In a 90° V6 car diesel, this shaft turns the push of six rods, up to 77 kN each, into 310 Nm at the flywheel, with a cylinder firing every 120°. Forward from the gearbox face, main bearings of 65 mm bore stand at 44, 132, 220 and 308 mm; the second takes end thrust on faces 21.85 mm apart. Rods 17.7 mm wide, with 50 mm bearings and 86.4 mm stroke, run at 77, 99, 165, 187, 253 and 275 mm. The flywheel seats 6 mm behind the face on an 85 mm spigot, with eight M10 screws on a 60 mm circle. Seals run on 85 and 40 mm, and a chain wheel presses onto the 40 mm front. From 352 to 402 mm sit a pulley and damper of 34 mm bore, flatted 14 mm from the axis, under an M16 bolt. Pistons come within 91 mm of the axis. Oil arrives at the main bearings; 60,000 are needed a year.

Even firing with banks at 90° needs the two pins of each throw 30° apart. Their centres are 22.4 mm apart, so 50 mm pins overlap by 27.6 mm and run into each other without a web. That leaves 13 mm for each outer web at the height of its pin.

I forge the shaft in 42CrMo4 and quench and temper it, because 77 kN bends every throw and the volume pays for dies. The web faces toward the rods keep their 3.5° forging draft; journals and pins are ground. Pin and main journal overlap by 25 + 32.5 - 43.2 = 14.3 mm, which stiffens the webs.

The counterweights reach 76 mm, clear of the pistons. The second journal is 22 mm wide, which gives 0.15 mm end float. Drilled 6 mm ways lead oil from each main journal to its pins. A rolled fillet of 1.2 mm radius ends every journal and pin, save at the front of the last journal, which steps down to the nose. The nearer main bearing takes 77 × 55 / 88 = 48 kN, which at 17.5 mm from the middle of the web bends its 86 by 13 mm section at about 350 MPa; a square corner at least trebles that, past the steel's 1000 MPa or so. The fillets are undercut by 0.3 mm into the journal or pin, so that they clear the rods and the plain bearing shells. This leaves 14 mm of full pin under each rod, which 77 kN loads to 77,000 / (50 × 14) = 110 MPa, so the rods need sputtered shells. The web's draft falls up to 1.6 mm behind a pin's ends, so the pins are forged 1.5 mm over on the radius, and grinding leaves a collar there for the fillet to end on; the dies round the collar's foot, which is drawn sharp. At the journal's surface a fillet still stands 0.4 mm out from the web, and the flanged shells of the second bearing leave less than 0.1 mm there, so I ask their designer for a 1 mm chamfer at both ends of their bore. A fillet this small still more than doubles the 350 MPa, so the shaft relies on the compression that rolling leaves in it, and fatigue tests must still start there. The oil ways pass only 1.1 mm under the fillets of the main journals, and rolling would dent so thin a wall, so I drill them after it. The drill frees some of the compression again, so the tests must watch these walls too.

The part in FreeCAD (millimetres):

```python
"""Crankshaft."""

import FreeCAD as App
import Part
from FreeCAD import Vector
from math import cos, radians, sin, tan

THREAD_PITCH = {10: 1.5, 16: 2}
ORIGIN = Vector(0, 0, 0)
ALONG = Vector(0, 1, 0)  # the crank's axis, toward the belts


def polar(r, angle):
    return r * cos(radians(angle)), r * sin(radians(angle))


def cylinder(d, start, end, x=0, z=0):
    """A cylinder along the crank, from y = start to y = end."""
    return Part.makeCylinder(d / 2, end - start, Vector(x, start, z), ALONG)


def slab(side_view):
    """A block across the whole crank from its (y, z) outline."""
    points = [Vector(-100, y, z) for y, z in side_view]
    return Part.Face(Part.makePolygon(points + points[:1])).extrude(Vector(200, 0, 0))


def drilled(seat, way, d, depth):
    """The metal that a drill takes away, from 3 above its seat."""
    return Part.makeCylinder(d / 2, depth + 3, seat - way * 3, way)


def tapped(seat, way, size, depth):
    """A threaded hole with its longer core hole."""
    pitch = THREAD_PITCH[size]
    thread = Part.makeCylinder(size / 2, depth, seat, way)
    core = Part.makeCylinder((size - pitch) / 2, depth + 3 * pitch, seat, way)
    return thread.fuse(core)


THROW = 43.2
CYLINDER_PITCH = 88
MAIN_D = 65
MAIN_W = 22
PIN_D = 50
PIN_W = 18
PLAY = 0.05
MAINS = [44 + CYLINDER_PITCH * k for k in range(4)]
MIDDLE = {-1: 165, 1: 187}  # the left and the right bank along the crank
ROW = [-CYLINDER_PITCH, 0, CYLINDER_PITCH]
POSE = 60  # the crank's angle after cylinder 1 has fired
FIRING_ORDER = (1, 4, 3, 6, 2, 5)


class Cyl:
    def __init__(self, n):
        phase = POSE - 120 * FIRING_ORDER.index(n)  # crank degrees since it fired
        self.side = 1 if n <= 3 else -1
        self.y = MIDDLE[self.side] - ROW[(n - 1) % 3]
        self.pin = 90 - 45 * self.side + phase  # its crankpin's angle from +x


CYLINDERS = [Cyl(n) for n in range(1, 7)]
FLANGE_D, FLANGE_END, NOSE_D, SHOULDER, SEAT_D, SEAT_FLAT, NOSE_END = 85, -6, 40, 352, 34, 14, 402
WEB_R, WEIGHT_R, WEB_DRAFT, STOCK = 32, 76, 3.5, 1.5  # the last, on the radius, leaves a collar at the ends of each pin
FILLET_R, UNDERCUT = 1.2, 0.3  # rolled where a journal or pin ends at a shoulder
WEB_FALL = 130 * tan(radians(WEB_DRAFT))  # over a height of 130


def nearest_main(c):
    return min(MAINS, key=lambda y: abs(y - c.y))


def crank_web(c):
    """A web with its counterweight. The face toward the rod stays as forged, drafted from the height of the pin."""
    way, z = c.side, polar(THROW, c.pin)[1]
    inner, outer = c.y + way * PIN_W / 2, nearest_main(c) - way * MAIN_W / 2
    weight_x, weight_z = polar(WEIGHT_R, 115)
    tip_x, tip_z = polar(WEB_R, 60)
    tip_x += THROW
    weight_top, weight_bottom = Vector(weight_x, c.y, weight_z), Vector(weight_x, c.y, -weight_z)
    tip_top, tip_bottom = Vector(tip_x, c.y, tip_z), Vector(tip_x, c.y, -tip_z)
    outline = Part.Wire([
        Part.LineSegment(weight_top, tip_top).toShape(),
        Part.Arc(tip_top, Vector(THROW + WEB_R, c.y, 0), tip_bottom).toShape(),
        Part.LineSegment(tip_bottom, weight_bottom).toShape(),
        Part.Arc(weight_bottom, Vector(-WEIGHT_R, c.y, 0), weight_top).toShape(),
    ])
    web = Part.Face(outline).extrude(ALONG * (way * 40))
    web.rotate(ORIGIN, Vector(0, -1, 0), c.pin)
    side_view = [(inner, z), (inner + way * WEB_FALL, z + 130), (outer, 130), (outer, -130), (inner + way * WEB_FALL, z - 130)]
    return web.common(slab(side_view))


def crankpin(c):
    """Each throw is split into two pins 30 degrees apart, which run into each other between the rods. The end is drafted from the height of the other pin."""
    other = min((o for o in CYLINDERS if o.side != c.side), key=lambda o: abs(o.y - c.y))
    start, end, z = c.y + c.side * (PIN_W / 2 + 4), other.y + c.side * PIN_W / 2, polar(THROW, other.pin)[1]
    pin = cylinder(PIN_D + 2 * STOCK, c.y - 20, c.y + 20, *polar(THROW, c.pin))
    side_view = [(end, z), (end + c.side * WEB_FALL, z + 130), (start, 130), (start, -130), (end + c.side * WEB_FALL, z - 130)]
    return pin.common(slab(side_view))


def ground(seat, d, width):
    """The metal that grinding takes off a journal or pin, with an undercut fillet at each end."""
    r, clear = d / 2, d / 2 + STOCK + 1
    centre_r = r - UNDERCUT + FILLET_R  # of the fillet's arc
    run_out = FILLET_R + (FILLET_R ** 2 - (centre_r - r) ** 2) ** 0.5
    a, b, c = Vector(clear, 0, 0), Vector(centre_r, 0, 0), Vector(r, run_out, 0)
    d, e, f = Vector(r, width - run_out, 0), Vector(centre_r, width, 0), Vector(clear, width, 0)
    outline = Part.Wire([
        Part.LineSegment(a, b).toShape(),
        Part.Arc(b, Vector(r - UNDERCUT, FILLET_R, 0), c).toShape(),
        Part.LineSegment(c, d).toShape(),
        Part.Arc(d, Vector(r - UNDERCUT, width - FILLET_R, 0), e).toShape(),
        Part.LineSegment(e, f).toShape(),
        Part.LineSegment(f, a).toShape(),
    ])
    part = Part.Face(outline).revolve(ORIGIN, ALONG, 360)
    part.translate(seat)
    return part


# throws
parts = []
for c in CYLINDERS:
    parts += [crankpin(c), crank_web(c)]

# main journals
for y in MAINS:
    parts.append(cylinder(MAIN_D + 2 * STOCK, y - MAIN_W / 2, y + MAIN_W / 2))

# flange and nose
parts.append(cylinder(FLANGE_D, FLANGE_END, MAINS[0] - MAIN_W / 2))
parts.append(cylinder(NOSE_D, MAINS[-1] + MAIN_W / 2, SHOULDER))
parts.append(cylinder(SEAT_D - PLAY, SHOULDER, NOSE_END))
crank = parts[0].multiFuse(parts[1:])

# ground journals and crankpins
for y in MAINS:
    past = 3 * (y == MAINS[-1])  # the last has no shoulder in front, so the wheel runs off its end
    crank = crank.cut(ground(Vector(0, y - MAIN_W / 2, 0), MAIN_D - PLAY, MAIN_W + past))
for c in CYLINDERS:
    x, z = polar(THROW, c.pin)
    crank = crank.cut(ground(Vector(x, c.y - PIN_W / 2, z), PIN_D - PLAY, PIN_W))
crank = crank.removeSplitter()

centre = cylinder(8, FLANGE_END, FLANGE_END + 10)
damper_bolt = tapped(Vector(0, NOSE_END, 0), -ALONG, 16, 47)
pulley_flat = Part.makeBox(60, NOSE_END - SHOULDER + 1, 20, Vector(-30, SHOULDER, SEAT_FLAT))
cuts = [centre, damper_bolt, pulley_flat]

# flywheel bolts
for k in range(8):
    x, z = polar(30, 45 * k)
    cuts.append(tapped(Vector(x, FLANGE_END, z), ALONG, 10, 19))

# journal oil holes
for y in MAINS:
    cuts.append(drilled(Vector(0, y, MAIN_D / 2), Vector(0, 0, -1), 6, MAIN_D + 1))

for c in CYLINDERS:
    x, z = polar(THROW + PIN_D / 2 + 2, c.pin)
    start, end = Vector(x, c.y, z), Vector(0, nearest_main(c), 0)
    cuts.append(drilled(start, (end - start).normalize(), 6, 77))

result = crank.cut(cuts).removeSplitter()
Part.show(result)
```
